Toy rules say the cells must be behind a door that needs a tool, and its screw must stay with the door. Datum: centre of the robot's ball head, y back, z up.

The opening spans x ±13, z −4.2 to 9.6, with a round-ended tab 7.2 wide down to z −10.3. A ledge inside has radius 23.4; the skin's is 25.25. Above the opening the shell's inside has radius 23.75, with free pockets 3.3 wide at x ±8.

The screw is 2 × 12 with a 3.8 head and a 1.4 waist 6.4 long under it, at x 0, z −6.7. Its boss ends at y 21.1.

Cells 11.6 across lie along x at y 14.8, z 2.6, and mustn't rattle out of place. A styling recess 0.8 deep crosses the door: x ±10.2, up to z 8.2. A shipping strip 3 wide must pull out with the door shut. 200,000 a year.

One screw is enough if the other edge hooks in. Two hooks, 3 mm wide and 1.1 thick, reach about 1 mm under the shell above the opening. The door tips in and the screw closes its tab.

The screw's hole is about 1.7 mm, so the 2 mm thread has to be driven through it once. After that the 1.4 mm waist turns freely in the hole, and the undone thread can't slip back out. The head sits in a well, on 1.1 mm of plastic over the boss.

The door is an ABS moulding 1.8 mm thick, shaped to the head's sphere, and 1 mm thick in the recess. A rib inside ends 0.2 mm from the cells and keeps them down without pressing. A slanted slit, 3.8 × 1.1 mm, lets the shipping strip out. The edges taper so that the door draws from its mould and drops easily into the opening.

CAD program (build123d, mm):

```python
"""Battery door."""

import math
from build123d import *

DRAFT = 1.0
FIT = 0.1  # between pieces that stay put
HEAD_R, HEAD_WALL = 25.25, 1.5
HEAD_IN = HEAD_R - HEAD_WALL
WELL_D = 4.8
RECESS_HALF, RECESS_TOP, RECESS_BOTTOM, RECESS_DEPTH = 10.2, 8.2, -16.3, 0.8
DOOR_HALF, DOOR_TOP, DOOR_BOTTOM, DOOR_T = 12.9, 9.5, -4.1, 1.8
DOOR_TAB_R, DOOR_SCREW_Z, DOOR_SCREW_SEAT, DOOR_BOSS_Y = 3.5, -6.7, 22.2, 21.1
DOOR_HOLE_D = 1.7
HOOK_X, HOOK_W, HOOK_REACH, HOOK_T = 8, 3, 1.1, 1.0
SLIT_AT, SLIT_L, SLIT_W, SLIT_ANGLE = (-3.6, 7), 3.8, 1.1, 30  # for the shipping tab
CELL_D = 11.6
CELL_Y, CELL_Z = 14.8, 2.6


def tan(angle):
    return math.tan(math.radians(angle))


def ball(r, at=(0, 0, 0), pole=(1, 0, 0), seam=(0, 0, 1)):
    return Solid.make_sphere(r, Plane(at, x_dir=seam, z_dir=pole))


def globe(r, side):
    """A sphere about the head's centre, for work on its front (-1) or back (1)."""
    return ball(r, seam=(0, -side, 0))


def layer(outer, inner, side):
    return globe(outer, side) - globe(inner, side)


def rod(start, end, d, d_end=None):
    way = Vector(end) - Vector(start)
    plane = Plane(start, z_dir=way)
    plane = Plane(start, x_dir=plane.x_dir.rotate(Axis((0, 0, 0), way), 37), z_dir=way)
    return Solid.make_cylinder(d / 2, way.length, plane) if d_end in (None, d) else Solid.make_cone(d / 2, d_end / 2, way.length, plane)


def boss(tip, root, d, draft=DRAFT):
    """A round boss or hole, d across at its tip and wider toward its root."""
    return rod(tip, root, d, d + 2 * (Vector(root) - Vector(tip)).length * tan(draft))


def post(at, y_tip, y_root, d, draft=DRAFT):
    return boss((at[0], y_tip, at[1]), (at[0], y_root, at[1]), d, draft)


def slab(u0, u1, v0, v1, r=0):
    with BuildSketch() as outline:
        with Locations(((u0 + u1) / 2, (v0 + v1) / 2)):
            RectangleRounded(abs(u1 - u0), abs(v1 - v0), r) if r else Rectangle(abs(u1 - u0), abs(v1 - v0))
    return outline.sketch


def drawn(outline, plane, wide, narrow, draft):
    """An outline drawn out along a plane's normal, from wide, where it has its size, to narrow."""
    length = abs(narrow - wide)
    solid = Solid.extrude_taper(outline.face(), (0, 0, length), draft) if draft else Solid.extrude(outline.face(), (0, 0, length))
    return (solid if narrow > wide else solid.mirror(Plane.XY)).moved(Location(plane.offset(wide)))


def prism(outline, y_wide, y_narrow, draft=DRAFT):
    """An outline in x and z, drawn along y."""
    return drawn(outline, Plane.XZ, -y_wide, -y_narrow, draft)


def door_outline(grow):
    with BuildSketch() as outline:
        add(slab(-DOOR_HALF - grow, DOOR_HALF + grow, DOOR_BOTTOM - grow, DOOR_TOP + grow, 0.6))
        with Locations((0, DOOR_SCREW_Z + DOOR_TAB_R)):
            SlotCenterToCenter(2 * DOOR_TAB_R, 2 * (DOOR_TAB_R + grow), rotation=90)
    return outline.sketch


def door_prism(grow):
    """Wider toward the outside; it has its size at the skin."""
    return prism(door_outline(grow + 4 * tan(DRAFT)), 27, 15)


def back_recess():
    return prism(slab(-RECESS_HALF - 0.3, RECESS_HALF + 0.3, RECESS_BOTTOM - 0.3, RECESS_TOP + 0.3, 1.8), 26, 14, 3) - globe(HEAD_R - RECESS_DEPTH, 1)


def door_pockets():
    with BuildSketch() as slit:
        with Locations(SLIT_AT):
            Rectangle(SLIT_L, SLIT_W, rotation=-SLIT_ANGLE)
    well = post((0, DOOR_SCREW_Z), DOOR_SCREW_SEAT, 26, WELL_D - 0.3) + post((0, DOOR_SCREW_Z), DOOR_BOSS_Y - 0.5, 26, DOOR_HOLE_D - 0.02)
    return [back_recess(), well, prism(slit.sketch, 25, 21)]


inner = HEAD_R - DOOR_T
with BuildPart() as hooks:
    for s in (1, -1):
        x0, x1 = s * (HOOK_X - HOOK_W / 2), s * (HOOK_X + HOOK_W / 2)
        add(prism(slab(x0, x1, DOOR_TOP - 1.3, DOOR_TOP - 0.1), 24, 16) & layer(inner + 0.4, HEAD_IN - HOOK_T - 0.2, 1))
        add(prism(slab(x0, x1, DOOR_TOP - 1.3, DOOR_TOP + HOOK_REACH), 24, 16) & layer(HEAD_IN - FIT, HEAD_IN - HOOK_T - 0.2, 1))
with BuildPart() as door:
    add(layer(HEAD_R, inner, 1))
    add(door_prism(0), mode=Mode.INTERSECT)
    add(post((0, DOOR_SCREW_Z), DOOR_BOSS_Y, 26, 2 * DOOR_TAB_R - 0.7) & globe(inner + 0.4, 1))
    add(prism(slab(-7, 7, CELL_Z - 0.6, CELL_Z + 0.6), 25, CELL_Y + CELL_D / 2 + 2 * FIT) & globe(inner + 0.4, 1))  # keeps the cells down
    add(hooks.part)
    for cut in door_pockets():
        add(cut, mode=Mode.SUBTRACT)

result = door.part
```
